- Closes the front of a small air cylinder, guides its rod and lines up the two body halves.
- Datum: the joint plane between the halves, on the rod's axis.
- Rear half: a seat 11.5 mm across and 3.6 mm deep. Air enters it about 2.9 mm behind the datum.
- Front half: a recess 12.8 mm across and 1.32 mm deep. The halves must close on each other, not on this part.
- Rod: 4.97 mm, hardened and ground, sliding 3.44 mm at up to 250 mm/s.
- The piston's 8 mm boss must stop 2.5 mm behind the datum, with up to 76 N.
- Seals available: O-rings 5 x 1 for the rod and 9.5 x 1 for the seat.
- Filtered air, up to 8 bar; 1,000 pieces a year.

A ground steel rod slides here with little lubrication, so I make the cover of phosphor bronze and let it be the bearing itself. It is turned in one chucking: bore and both outer diameters then share an axis, and the cover centres the two halves.

The 12.76 mm flange is 1.3 mm thick, 0.02 mm less than its recess, so the halves meet first. The 11.46 mm spigot ends 2.5 mm behind the joint and is the piston's stop. At 76 N its annular contact face carries about 3 MPa.

Both O-ring grooves are 1.3 mm wide and sized to squeeze the 1 mm cord by 15%. They overlap by 0.8 mm along the axis to keep the cover short, and 1.6 mm of bronze remains between them. The rod bears on a land at each side of its seal. Chamfers at both ends of the bore and on the spigot ease assembly.

The part in CadQuery (millimetres):

```python
"""Cylinder cover."""

import cadquery as cq

EDGE = 0.2
LEAD_IN = 0.3
ROD_D = 5
RUNNING_PLAY = 0.03
SLIP_PLAY = 0.04  # of flange and spigot, on the diameter
GLAND_W, GLAND_DEPTH = 1.3, 0.85
SEAT_D = 11.5
FLANGE_D, FLANGE_T, SPIGOT_L = 12.8, 1.3, 2.5
COVER_GLAND_Z, ROD_GLAND_Z = 0.5, 0


def turned(*points):
    """A solid through (diameter, z) corners, revolved about z."""
    return (
        cq.Workplane("XZ")
        .polyline([(d / 2, z) for d, z in points])
        .close()
        .revolve(360, (0, 0), (0, 1))
    )


def ring(inner_d, outer_d, z, width):
    return turned((inner_d, z), (outer_d, z), (outer_d, z + width), (inner_d, z + width))


flange_d, spigot_d = FLANGE_D - SLIP_PLAY, SEAT_D - SLIP_PLAY
cover = (
    turned(
        (ROD_D, EDGE - FLANGE_T), (ROD_D + 2 * EDGE, -FLANGE_T), (flange_d - 2 * LEAD_IN, -FLANGE_T), (flange_d, LEAD_IN - FLANGE_T),
        (flange_d, 0), (spigot_d, 0), (spigot_d, SPIGOT_L - EDGE), (spigot_d - 2 * EDGE, SPIGOT_L),
        (ROD_D + 2 * LEAD_IN, SPIGOT_L), (ROD_D, SPIGOT_L - LEAD_IN))
    .cut(ring(SEAT_D - 2 * GLAND_DEPTH, SEAT_D, COVER_GLAND_Z, GLAND_W))
    .cut(ring(0, ROD_D - RUNNING_PLAY + 2 * GLAND_DEPTH, ROD_GLAND_Z, GLAND_W))
)

result = cover
```
